Design a 30 L pesticide tank that lifts straight up out of a drone; 3,000 a year.

Datum: the ground under the rotors' centre, x left, y aft, z up. The tank hangs between rails (x = ±145, z = 375 to 445) and beams (y = -251 and 94). Nuts and bolt ends stand in from the rails to x = ±137 at y = -187, z = 387 and 433. Above the rails the nose cover ends at y = -230, and the battery, up to z = 487, begins at y = 121. It rests on four seats at z = 462: x = ±157.5, y = -130 to -110 and 30 to 50, with horns at x = ±166. The seats ride on load cells, z = 445 to 458, y = -180 to -110 and 30 to 100.

A latch nose on each side swings in to x = ±125.5, at z = 369.6 to 374.6 near y = -55. It must hold the tank with 500 N, yet stand 2 mm clear in normal use.

Each pump is screwed to four welded bosses, 22 mm wide and 7 mm high. They need flat walls at x = ±78.5, y = -26 to 70, z = 183 to 241, without holes. The filler neck is 118 mm wide, centred at (106, -55, 589), tilted 14° outward, with a coarse thread and a 92 mm mouth. A 32 mm drain stub faces forward at (0, -142, 103). It must empty to the last few centilitres. Two 9 mm hoses climb from the drain and run round the tank at z = 245 to the pumps.

A closed shape with undercuts on every side can't come off a core. Rotational moulding makes it in one piece at 3,000 a year, and HDPE resists pesticide and can be welded to fittings. The wall is 3 mm.

The tank is built in storeys. The head is 330 mm wide and spreads over the seats. Below it the body is 278 mm wide, 6 mm clear of each rail. The rear of the lowest storey narrows to 157 mm for the pumps. I estimate about 31 L, to be proved by filling.

A groove, 18 mm deep, runs along each flank. Its floor, at z = 367.6, is the ledge that the latch holds, 2 mm below the nose. Its roof slopes at 35°, so that liquid runs out. Under the head a keel, 11 mm deep, drops between the front and rear seats with 3 mm of play and stops the tank from sliding.

The floor falls into a sump behind the drain, where only a few centilitres stay below the bore, and a niche in front leaves room for the hoses.

The model, in CadQuery:

```python
"""Tank."""

import math
import cadquery as cq

RAIL_Z = 410
RAIL_H = 70
RAIL_TOP = RAIL_Z + RAIL_H / 2
CELL_YS = ((-145, 1), (65, -1))
CELL_L = 70
CELL_H = 13
SEAT_T = 4
TANK_WALL, TANK_SEAT, TANK_RIDGE, TANK_EAVE = 3, RAIL_TOP + CELL_H + SEAT_T, 572, 524
TANK_TOP = (165, -228, 112)  # each storey: half width, front, back
TANK_MID, TANK_LOW, TANK_REAR = (139, -204, 91), (134, -198, -38), (78.5, -110, 88)
TANK_STEP, TANK_WAIST, TANK_FLOOR, TANK_CHEEK = 285, 245, 138, (20, 62)  # a groove runs round the waist; the head's front corners are swept back
TANK_NICHE = ((TANK_FLOOR - 10, 72, 52), (TANK_WAIST - 25, 38, 14))  # over the drain, for the hoses: height, half width and depth, at its foot and its top
NECK_BLEND = 8
KEEL_HALF, KEEL_H, KEEL_PLAY = 160, 11, 3  # drops in between the load cells' live ends
LATCH_T = 5
LATCH_PLAY = 0.4
LATCH_GAP = 2
LEDGE_Z, LEDGE_W = RAIL_Z - RAIL_H / 2 - LATCH_PLAY - LATCH_T - LATCH_GAP, 18
LEDGE_ROOM, LEDGE_ROOF, LEDGE_BLEND = 12, 35, 6  # the groove over it: height at its back, slope of its roof, and radius of its rim
NECK_AT, NECK_TILT, NECK_D = (106, -55, 589), 14, 118
NECK_MOUTH = 92
DRAIN_AT, DRAIN_D, DRAIN_BORE = (0, -142, 103), 32, 22
CAP_PITCH = 6
THREAD_H = 2.6
THREAD_TIP = 1.3
THREAD_Z = -19


def tan(degrees):
    return math.tan(math.radians(degrees))


def both(half):
    """A whole outline from its right half, listed from bottom to top."""
    return [*half, *((-c[0], *c[1:]) for c in reversed(half) if c[0])]


def rounded_corner(before, corner, after, r):
    """Start, middle and end of the arc that rounds a corner."""
    a, b = (before - corner).normalized(), (after - corner).normalized()
    half = a.getAngle(b) / 2
    return (
        corner + a * (r / math.tan(half)),
        corner + (a + b).normalized() * (r / math.sin(half) - r),
        corner + b * (r / math.tan(half)),
    )


def outline(corners, plane):
    """A face through corners (x, y) or (x, y, radius)."""
    points, edges = [cq.Vector(*c[:2]) for c in corners], []
    arcs = [
        rounded_corner(points[k - 1], p, points[(k + 1) % len(points)], c[2]) if c[2:] and c[2] else (p,)
        for k, (p, c) in enumerate(zip(points, corners))
    ]
    for arc, following in zip(arcs, arcs[1:] + arcs[:1]):
        if len(arc) == 3:
            edges.append(cq.Edge.makeThreePointArc(*arc))
        if (following[0] - arc[-1]).Length > 1e-6:
            edges.append(cq.Edge.makeLine(arc[-1], following[0]))
    return cq.Face.makeFromWires(cq.Wire.assembleEdges(edges)).moved(plane.location)


def prism(corners, plane, height):
    """Extrudes an outline."""
    return cq.Workplane(obj=cq.Solid.extrudeLinear(outline(corners, plane), plane.zDir * height))


def level(z):
    return cq.Plane.named("XY", (0, 0, z))


def across(y):
    """The plane at y on which a sketch reads (x, z); its normal points forward."""
    return cq.Plane.named("XZ", (0, y, 0))


def turned(corners):
    """A solid turned about Z from its outline (r, z)."""
    return cq.Solid.revolve(outline(corners, across(0)), 360.0, cq.Vector(0, 0, 0), cq.Vector(0, 0, 1))


def creases(shape):
    """The edges where two faces meet at an angle."""
    normals = {}
    for face in shape.Faces():
        for edge in face.Edges():
            sides = normals.setdefault(hash(edge), (edge, []))[1]
            sides.append(face.normalAt(edge.positionAt(0.5)))
    return [edge for edge, sides in normals.values() if math.degrees(sides[0].getAngle(sides[-1])) > 3]


def joined(body, parts, above=0):
    """Adds parts (solid, radius) in turn, each blended into the rest along the creases above a height."""
    if not parts:
        return body.clean()
    (part, blend), *rest = parts
    tidy = body.clean()
    for first, second in ((body, part), (tidy, part), (part, body), (part, tidy)):
        fused = first.fuse(second)
        for whole in (fused.clean(), fused):
            try:
                seams = [e for e in creases(whole) if e.positionAt(0.5).z > above]
                rounded = whole.fillet(blend, seams)
                if rounded.isValid():
                    return joined(rounded, rest, above)
            except Exception:
                continue
    raise ValueError(f"no blend of radius {blend}")


NECK = cq.Location(NECK_AT, (0, 1, 0), NECK_TILT)
DRAIN = cq.Plane(DRAIN_AT, (1, 0, 0), (0, -1, 0)).location


def storey(plan, z0, z1, corner, edge):
    """One storey of the tank, with bevelled corners and rounded edges."""
    half, front, back = plan
    corners = both([(half - corner, front), (half, front + corner), (half, back - corner), (half - corner, back)])
    return prism(corners, level(z0), z1 - z0).edges().fillet(edge)


def tank_head():
    """The gabled storey that stands on the load cells."""
    half, front, back = TANK_TOP
    plan = both([(half - TANK_CHEEK[0], front, 28), (half, front + TANK_CHEEK[1], 40), (half, back, 32)])
    gable = both([(2 * half, 400), (2 * half, 2 * TANK_EAVE - TANK_RIDGE), (0, TANK_RIDGE, 120)])
    return (
        prism(plan, level(TANK_SEAT), 130)
        .intersect(prism(gable, across(back + 5), back - front + 10))
        .edges()
        .filter(lambda e: e.BoundingBox().zmin > TANK_EAVE - 10 and e.geomType() != "LINE")
        .fillet(20)
        .edges("<Z")
        .fillet(9)
    )


def tank_foot():
    """The lowest storey, with the niche in its front."""
    front = TANK_LOW[1]
    side = [(front - 20, z) for z, _, _ in reversed(TANK_NICHE)] + [(front + deep, z) for z, _, deep in TANK_NICHE]
    niche = (
        prism(both([(half, z) for z, half, _ in TANK_NICHE]), across(front + 60), 80)
        .intersect(prism(side, cq.Plane.named("YZ", (-100, 0, 0)), 200))
        .edges()
        .fillet(9)
    )
    foot = storey(TANK_LOW, TANK_FLOOR, TANK_WAIST + 2, 28, 14).cut(niche)
    return foot.newObject(creases(foot.val())).fillet(7)


def tank_middle():
    """The storey between the rails. A groove along each flank forms the ledge for the latch; its roof slopes, so that the tank drains."""
    _, front, back = TANK_MID
    root, wide = TANK_MID[0] - LEDGE_W, LEDGE_W + 5
    groove = [
        (root, LEDGE_Z, 3),
        (root + wide, LEDGE_Z),
        (root + wide, LEDGE_Z + LEDGE_ROOM + wide * tan(LEDGE_ROOF)),
        (root, LEDGE_Z + LEDGE_ROOM, 5),
    ]
    middle = storey(TANK_MID, TANK_STEP, TANK_SEAT + 30, 30, 16)
    for side in (1, -1):
        middle = middle.cut(prism([(side * x, *rest) for x, *rest in groove], across(back), back - front))
    return middle.newObject(creases(middle.val())).fillet(LEDGE_BLEND)


def tank_storeys():
    sump = (
        prism(both([(19, DRAIN_AT[2] - 24), (78, TANK_FLOOR + 30)]), across(TANK_LOW[2] - 3), 84)
        .edges()
        .fillet(12)
    )
    keel = (KEEL_HALF, *(y + end * (CELL_L / 2 + KEEL_PLAY) for y, end in CELL_YS))
    drain = [(0, 0), (DRAIN_D / 2, 0, 1), (DRAIN_D / 2, -40), (0, -40)]
    parts = (
        (storey(TANK_LOW, TANK_WAIST - 2, TANK_STEP + 35, 28, 14), 5),
        (sump, 6),
        (storey(TANK_REAR, TANK_FLOOR + 4, TANK_STEP + 40, 10, 12), 6),
        (tank_middle(), 5),
        (tank_head(), 5),
        (storey(keel, TANK_SEAT - KEEL_H, TANK_SEAT + 20, 6, 6), KEEL_PLAY),
        (cq.Workplane(obj=turned(drain).moved(DRAIN)), 3),
    )
    return joined(tank_foot().solids().val(), [(part.solids().val(), blend) for part, blend in parts])


def with_neck(storeys, wall=0):
    """The filler's neck, blended into the roof; or a surface so far inside."""
    r = NECK_D / 2 - wall
    neck = [(0, -wall), (r, -wall, 4 - wall), (r, -30 - wall / 5, 6 + wall), (r + 9.4, -52, 8 - wall), (r - 10, -78), (0, -78)]
    return cq.Workplane(obj=joined(storeys, [(turned(neck).moved(NECK), NECK_BLEND + wall)], TANK_EAVE - 10))


def tank_room(storeys):
    """The space inside the walls."""
    walls = storeys.Solids()[0].shell([], -TANK_WALL)
    inner = min(walls.Shells(), key=lambda s: s.BoundingBox().DiagonalLength)
    return with_neck(cq.Solid.makeSolid(inner), TANK_WALL)


def thread_turn(crest, z, share=1):
    """One turn of the filler's 60 degree thread, from that height."""
    deep, tip = THREAD_H + 0.5, THREAD_TIP / 2
    section = outline(
        [(crest - deep, z - tip - deep * tan(30)), (crest, z - tip), (crest, z + tip), (crest - deep, z + tip + deep * tan(30))],
        across(0),
    )
    helix = cq.Wire.makeHelix(CAP_PITCH, share * CAP_PITCH, crest, center=cq.Vector(0, 0, z))
    return cq.Solid.sweep(section.outerWire(), [], helix, True, True)


storeys = tank_storeys()
tank = with_neck(storeys)
for k in range(2):
    turn = thread_turn(NECK_D / 2 + THREAD_H, THREAD_Z + k * CAP_PITCH)
    tank = tank.union(turn.moved(NECK * cq.Location((0, 0, 0), (0, 0, 1), 90)))

mouth = cq.Workplane(cq.Plane(NECK)).circle(NECK_MOUTH / 2).extrude(-(TANK_WALL + 2))
drain_bore = cq.Workplane("XZ", origin=DRAIN_AT).circle(DRAIN_BORE / 2).extrude(-(TANK_WALL + 2))

result = tank.cut(tank_room(storeys)).cut(mouth).cut(drain_bore)
```
